- A stop that sets how deep a sampling needle dips. It rides with the lifting slider, and its foot lands on the carriage below.
- Datum: the landing face, with the needle at its deepest.
- The slider grips it from 23 to 40 mm above the datum, in a 6.1 mm bore with an M3 clamping screw.
- A clip for the sample line sits on it from 85 to 129 mm, also bored 6.1 mm.
- Users set the dip up to 40 mm shallower by sliding the rod down through the slider. They need at least 20 mm free above the clip to hold it by.
- The drive can press it down with 18 N at most.
- Water splashes; wiped clean by hand.
- 100 a year.

All the bores that hold this rod are 6.1 mm, so 6 mm bright bar fits them as it comes, and nothing has to be turned along its length. 303 stainless stands splashes and wiping. It is cut, faced and chamfered 0.5 mm at both ends, so that it slides into the clamp and the clip without scraping, and then passivated.

Strength isn't in question: 18 N on a 28 mm² section is 0.6 N/mm².

The length follows from what sits on it. The clip ends 129 mm above the landing face, and 155 mm leaves 26 mm to hold while the screw is slack. Slid down by 40 mm for a shallow dip, the clip still stands 5 mm above the slider.

I cut no notches or scale into it. A plain rod can be clamped at any height.

The part in CadQuery (millimetres):

```python
"""Depth rod. Clamped in the slider; its foot meets the carriage at the deepest dip."""

import cadquery as cq

DEPTH_ROD_D = 6
DEPTH_ROD_L = 155

edge = 0.5

result = (
    cq.Workplane("XY")
    .circle(DEPTH_ROD_D / 2)
    .extrude(DEPTH_ROD_L)
    .edges("%CIRCLE")
    .chamfer(edge)
)
```
